Datum: the underside of the brass insert; heights in mm.
- Job: lets a gloved hand set a gas regulator. 1 N m in use, 5 N m in abuse.
- Insert: 19 diameter, 8 high, with a 17 waist 2 wide at mid-height and a knurled band above and below it. It must be fixed for good.
- Bonnet below, with the knob screwed fully down: 18 boss up to 0, 39 cylinder up to -6. A vent in its side, top at -31, must stay open.
- On the insert: a lock nut, 16 across flats, reached by a socket from above. The screw's end may stand as high as 19.
- Closure: a 2.5 lid set flush in the top. Two legs, 12 x 1.7, stand 16.5 either side of the axis; their hooks catch an underside at -1.
- Room: 60 diameter, top at 30.
- 4,000 a year, indoors.

A fluted grip with a fixed metal core suits moulding, so ABS is moulded straight over the insert. The waist locks it axially, the knurls against turning. At 5 N m the insert's two bands see about 1.5 MPa of shear.

The grip is 55 mm across, with six flutes 3.7 mm deep for gloved fingers. The mould parts at this widest line. Above it the sides draw in by 1°; below, a cone narrows to 45 mm at the hem, and the flutes fade out there.

The hem lies at -30, 1 mm above the vent with the knob screwed fully down. The skirt's 40.5 mm bore clears the bonnet, narrowing slightly with draft.

The top is at 21.5: the screw's 19 plus the lid's 2.5. Lobes and top are cored out down to -15, to walls of about 2.3 mm at the top and 3.2 mm at the widest line. Below the cores the lobes stay solid, 6.5 mm thick at first and 2.3 mm at the hem, so sink marks are likely on the cone there. Longer packing keeps them shallow only if the gate opens into this thick part, as the 2.3 mm walls freeze long before it. A web 2.3 mm thick joins hub and skirt. Two 13 x 3 mm windows in it, chamfered on top, take the closure's hooks.

The model, in CadQuery:

```python
"""Knob. The insert's underside lies at z = 0."""

from math import acos, atan2, cos, pi, radians, sin, tan
import cadquery as cq

BOSS_Z = 108
STEM_PITCH = 1
TURNS = 8
KNOB_Z, CREASE_Z, TOP_Z = 86, 104.5, 137.5
KNOB_D, SKIRT_D, KNOB_BORE, KNOB_EDGE = 55, 45, 40.5, 1.2
FLUTES = 6
FLUTE_R = 10.5
FLUTE_DEPTH = 3.7
FLUTE_BLEND = 2
FLUTE_RUNOUT = 3
WALL, DRAFT, WEB_Z, CORED_Z = 2.3, 1, 115, 101
INSERT_D, INSERT_H, WAIST_D, WAIST_H = 19, 8, 17, 2
LID_T = 2.5
LID_RIM = 1.5
LEG_SPAN = 33
LEG_T = 1.7
WINDOW_W = 13
WINDOW_T = 3
WINDOW_LEAD = 0.8
INSERT_Z = BOSS_Z + TURNS * STEM_PITCH


def rod(d, low, high):
    return cq.Workplane("XY", origin=(0, 0, low)).circle(d / 2).extrude(high - low)


def outline(z, inset, blend):
    """The fluted outline at z, set in by inset, its corners rounded to the radius blend."""
    rim, flute = KNOB_D / 2 - inset, FLUTE_R + inset
    reach = KNOB_D / 2 - FLUTE_DEPTH + FLUTE_R
    # centre of a corner's round, with the flute's axis on +x
    c = rim - blend
    a = acos((c**2 + reach**2 - (flute + blend) ** 2) / (2 * c * reach))
    centre = cq.Vector(c * cos(a), c * sin(a))
    to_rim = centre.normalized()
    to_flute = (cq.Vector(reach, 0) - centre).normalized()
    corner = [centre + d * blend for d in (to_flute, (to_flute + to_rim).normalized(), to_rim)]
    # one flute and the lobe after it, as radius and angle
    half = [(p.Length, atan2(p.y, p.x)) for p in corner]
    period = [(r, -t) for r, t in reversed(half)] + [(reach - flute, 0)] + half + [(rim, pi / FLUTES)]
    path = [
        (r * cos(t + (2 * i + 1) * pi / FLUTES), r * sin(t + (2 * i + 1) * pi / FLUTES))
        for i in range(FLUTES)
        for r, t in period
    ]
    path.append(path[0])
    wire = cq.Workplane("XY", origin=(0, 0, z)).moveTo(*path[0])
    for i in range(0, len(path) - 1, 2):
        wire = wire.threePointArc(path[i + 1], path[i + 2])
    return wire.close().val()


def fluted(z, height, inset=0, angle=DRAFT):
    """The knob's outline, set in by inset at z and drawn up or down from there with draft."""
    blend = max(FLUTE_BLEND - inset, 0.8)
    drawn = abs(height) * tan(radians(angle))
    ends = [outline(z, inset, blend), outline(z + height, inset + drawn, blend - drawn)]
    return cq.Workplane(obj=cq.Solid.makeLoft(ends, True))


def lean(height):
    return height * tan(radians(DRAFT))


def turned(points, shoulder):
    """A profile of radius and height, revolved about z and rounded at the shoulder's height."""
    return (
        cq.Workplane("XZ")
        .polyline(points)
        .close()
        .revolve(360, (0, 0, 0), (0, 1, 0))
        .edges("%CIRCLE")
        .filter(lambda e: abs(e.Center().z - shoulder) < 0.01)
        .fillet(1)
    )


def insert_blank():
    return (
        rod(WAIST_D, 0, INSERT_H)
        .union(rod(INSERT_D, 0, (INSERT_H - WAIST_H) / 2))
        .union(rod(INSERT_D, (INSERT_H + WAIST_H) / 2, INSERT_H))
    )


hem, cored, crease, web, top = (z - INSERT_Z for z in (KNOB_Z, CORED_Z, CREASE_Z, WEB_Z, TOP_Z))
inset, ledge = lean(top - crease), top - LID_T
mouth, hub = KNOB_BORE / 2, INSERT_D / 2
roof = mouth - lean(web - hem)

# cores out the top and the lobes
cup = turned(
    [
        (0, hem),
        (mouth + WALL, hem),
        (roof + WALL, web + WALL),
        (hub + WALL + 0.8, web + WALL),
        (hub + WALL, INSERT_H),
        (0, INSERT_H),
    ],
    web + WALL,
)
pocket = fluted(ledge, cored - ledge, inset + WALL, 0.6).cut(cup)

skirt = cq.Solid.makeCone(SKIRT_D / 2, KNOB_D / 2, crease - hem, cq.Vector(0, 0, hem))
skirt = skirt.rotate(cq.Vector(0, 0, 0), cq.Vector(0, 0, 1), 180 / FLUTES)
room = turned([(0, hem), (mouth, hem), (roof, web), (hub + 0.5, web), (hub, 0), (0, 0)], web)

knob = (
    fluted(crease, hem - crease, angle=FLUTE_RUNOUT)
    .intersect(cq.Workplane(obj=skirt))
    .union(fluted(crease, top - crease))
    .faces(">Z")
    .edges()
    .fillet(KNOB_EDGE)
    .cut(pocket)
    .cut(fluted(top, -LID_T, inset + LID_RIM))
    .cut(room)
    .cut(insert_blank())
)

# windows for the closure's legs
windows = (
    cq.Workplane("XY", origin=(0, 0, web + WALL))
    .rarray(WINDOW_W, LEG_SPAN + LEG_T - WINDOW_T, 1, 2)
    .rect(WINDOW_W, WINDOW_T)
    .extrude(-WALL)
)
knob = (
    knob.cut(windows)
    .edges("%LINE")
    .filter(lambda e: e.BoundingBox().zlen < 0.01 and abs(e.Center().z - (web + WALL)) < 0.01)
    .chamfer(WINDOW_LEAD)
)

result = knob
```
